Each driven wheel of a warehouse robot runs in a housing that is open toward the lift gearing. A guard must keep the tyre's dirt out of the gearing. The same part should serve left and right; 800 a year.

Datum: on the chassis floor, at the middle of the opening, 4 mm in front of it on the lift side.

- The opening is 192 mm wide and 58 mm high. Its roof edge is 15 mm thick.
- Two M4 threads in the floor, 84 mm to each side and 16 mm toward the lift. Beyond 30 mm that side must stay free.
- The wheel's motor passes through under the guard: 120 mm across, axis 52 mm below the datum. It moves up 5.5 mm and down 7 mm with the wheel.
- The motor's three leads, a bundle of about 10 mm, need a hold 46 mm up and 82 mm to one side. That side differs between left and right.

The guard only stops dirt and holds a few leads, so 2 mm galvanised sheet is enough, laser cut with one bend.

The upright is 188 mm wide, which leaves 2 mm at each side of the opening. It is 70 mm high and so overlaps the roof's edge. Two feet, 20 mm wide, are bent toward the lift and take the M4 screws. They reach 25 mm, inside the free room. Between them the sheet is cut away, so that the bend is short and the motor has room.

An arch of 68 mm radius round the motor's axis leaves 8 mm all round. When the motor rises by 5.5 mm, 2.5 mm remain.

For the leads, a pair of 9 × 4 mm slots lies one above the other at 46 mm height, and a cable tie loops through both. Each end of the guard has such a pair. Turned round, the same part then serves the other wheel.

The model, in build123d:

```python
"""Mudguard. Closes a wheel tower toward the lift, and arches over the motor, whose leads are tied to it."""

from build123d import *

FLOOR_TOP = 140
PAD = 2
SEAT = FLOOR_TOP + PAD
WHEEL_D = 180
AXLE_Z = WHEEL_D / 2
MOTOR_D = 120
SHEET = 2
BRACKET_FOOT = 16
GUARD_FOOT_W = 20
TIE_BRIDGE = 8
MUDGUARD_TOP = 212
MUDGUARD_FEET = 84
MUDGUARD_TIE = (82, 188)
CLEAR = {3: 3.4, 4: 4.5, 5: 5.5, 6: 6.6, 8: 9, 12: 12.5}  # ISO 273 medium, but closer for M12


def strip(points, thickness, radius=None):
    """Section of bent sheet whose mid-line runs through the points; the inner radius is one thickness unless given."""
    with BuildSketch() as bent:
        with BuildLine():
            FilletPolyline(*points, radius=(radius or thickness) + thickness / 2)
        trace(line_width=thickness)
    return bent.sketch


def guard(top, feet, openings):
    """A sheet on two feet, which point to -y; the origin is under its face."""
    with BuildPart() as sheet:
        extrude(Plane.YZ * strip([(-SHEET / 2, top - SEAT), (-SHEET / 2, SHEET / 2), (-BRACKET_FOOT - 9, SHEET / 2)], SHEET), amount=feet + GUARD_FOOT_W / 2, both=True)
        with BuildSketch(Plane.XZ):
            RectangleRounded(2 * feet - GUARD_FOOT_W, 16, 2)
            add(openings)
        extrude(amount=2 * BRACKET_FOOT, mode=Mode.SUBTRACT)
        fillet(sheet.edges().filter_by(Axis.Y).group_by(Axis.Z)[-1] + sheet.edges().filter_by(Axis.Z).group_by(Axis.Y)[0], 4)
        with Locations((feet, -BRACKET_FOOT), (-feet, -BRACKET_FOOT)):
            Hole(CLEAR[4] / 2)
    return sheet.part


with BuildSketch() as openings:
    with Locations((0, AXLE_Z - SEAT)):
        Circle(MOTOR_D / 2 + 8)
    with Locations((0, MUDGUARD_TIE[1] - SEAT)):
        with GridLocations(2 * MUDGUARD_TIE[0], TIE_BRIDGE, 2, 2):
            SlotOverall(9, 4)

result = guard(MUDGUARD_TOP, MUDGUARD_FEET, openings.sketch)
```
